A flat ribbon of wires, 3 mm wide and 0.5 mm thick, lies coiled round a turning hub in the drum of a sensor table. Your part is the fixed cup round it, and it holds the ribbon's outer end.

All heights are from the shaft's mounting face. The drum's bore is 38 mm. Three pockets at 80°, 180° and 280° start at 22.5 mm; they are 10 mm wide and reach 21.7 mm radius. A cable channel 13 mm wide lies at 0°, and the ribbon leaves there. The lid comes down to 27.7 mm inside 17.8 mm radius; outside that its rim reaches down to 25.7 mm, with a notch for the ribbon at 0°.

In the middle a 14 mm nut turns, and above it, from 23.6 mm, the 17 mm hub. The ribbon's centre is at 24.8 mm outside and 26.0 mm at the hub. Below you, from 20 to 22 mm, a steel lug sweeps 17 mm radius and must not catch the cables in the channel. Loads are only the ribbon's. 100 a year.

The cup carries almost no load but has thin walls, ears, a slit and a skirt. At 100 a year, nylon powder printing makes all that in one piece without a mould; PA12 is tough at 1 mm.

The floor is 0.8 mm thick, from 22.5 mm, and its 15 mm hole clears the nut by 0.5 mm. The wall is 31.6 mm inside and 1 mm thick. It rises 4.4 mm above the floor, because the ribbon climbs 1.2 mm on its way in and is 3 mm wide.

Three ears, 9.6 mm wide, lie in the drum's pockets and stop the cup from turning. The lid bears on the wall's top, so no screws are needed. At 0° the ribbon's end is bonded in a 0.8 mm slit.

Below the floor, across the channel, hangs a skirt of 17.7 mm inner radius. It stands between lug and cables, 0.7 mm clear of the lug.

CAD program (CadQuery, mm):

```python
"""Wrap case. The ribbon's fixed cup: its ears lie in the drum's pockets, and the cap bears on its wall."""

import cadquery as cq

SMALL_BLEND = 2.2  # corner radius of the drum's pockets, which are milled with a 4 mm cutter
DRUM_R, DRUM_END = 23.5, 26.5
CAP_EAVES_Z = 27.7
CHANNEL_IN = 17
CHANNEL_OUT = 21.7
CHANNEL_W = 13
NUT_Z = 22
DISC_T = 2
DISC_Z = NUT_Z - DISC_T
WRAP_Z, WRAP_FLOOR, WRAP_R, WRAP_WALL, WRAP_HOLE_D, WRAP_PLAY = 22.5, 0.8, 15.8, 1, 15, 0.2
WRAP_EARS = (80, 180, 280)
WRAP_POCKET_W = 10
SKIRT_IN, SKIRT_OUT = 17.7, 18.7  # the skirt keeps the leads off the lug
WRAP_SLIT = 0.8
RIBBON_GAP = 1
ON_FLOOR = (False, True, False)


def wall_pockets(width, angles, play=0):
    """Outline of the pockets in the wall of the drum's bore; less the play all round, it is that of the ears."""
    middle = cq.Location(cq.Vector((CHANNEL_IN + CHANNEL_OUT) / 2, 0, 0))
    return (
        cq.Sketch()
        .push([cq.Location(cq.Vector(0, 0, 0), cq.Vector(0, 0, 1), angle) * middle for angle in angles])
        .rect(CHANNEL_OUT - CHANNEL_IN - 2 * play, width - 2 * play)
        .reset()
        .vertices()
        .fillet(SMALL_BLEND - play)
    )


base = cq.Workplane("XY", origin=(0, 0, WRAP_Z))

# Floor, with the ears and a bridge to the cable channel
bridge = (
    base.circle(SKIRT_OUT)
    .extrude(WRAP_FLOOR)
    .intersect(base.box(DRUM_R, CHANNEL_W, WRAP_FLOOR, centered=ON_FLOOR))
)
ears = base.placeSketch(wall_pockets(WRAP_POCKET_W, WRAP_EARS, WRAP_PLAY)).extrude(WRAP_FLOOR)
case = base.circle(WRAP_R + WRAP_WALL).extrude(WRAP_FLOOR).union(bridge)
arm = base.box(SKIRT_OUT, WRAP_POCKET_W - 2 * SMALL_BLEND, WRAP_FLOOR, centered=ON_FLOOR)
for angle in WRAP_EARS:
    case = case.union(arm.rotate((0, 0, 0), (0, 0, 1), angle))
case = case.union(ears).cut(base.circle(WRAP_HOLE_D / 2).extrude(WRAP_FLOOR))

# Wall, and the slit in which the ribbon's outer end is bonded
wall = base.circle(WRAP_R + WRAP_WALL).circle(WRAP_R).extrude(CAP_EAVES_Z - WRAP_Z)
slit = base.box(DRUM_R, WRAP_SLIT, DRUM_END, centered=ON_FLOOR).translate((WRAP_R - RIBBON_GAP, 0, 0))
case = case.union(wall).cut(slit)

# Skirt
skirt_base = cq.Workplane("XY", origin=(0, 0, DISC_Z))
skirt = (
    skirt_base.circle(SKIRT_OUT)
    .circle(SKIRT_IN)
    .extrude(WRAP_Z - DISC_Z)
    .intersect(skirt_base.box(DRUM_R, CHANNEL_W, WRAP_Z - DISC_Z, centered=ON_FLOOR))
)

result = case.union(skirt)
```
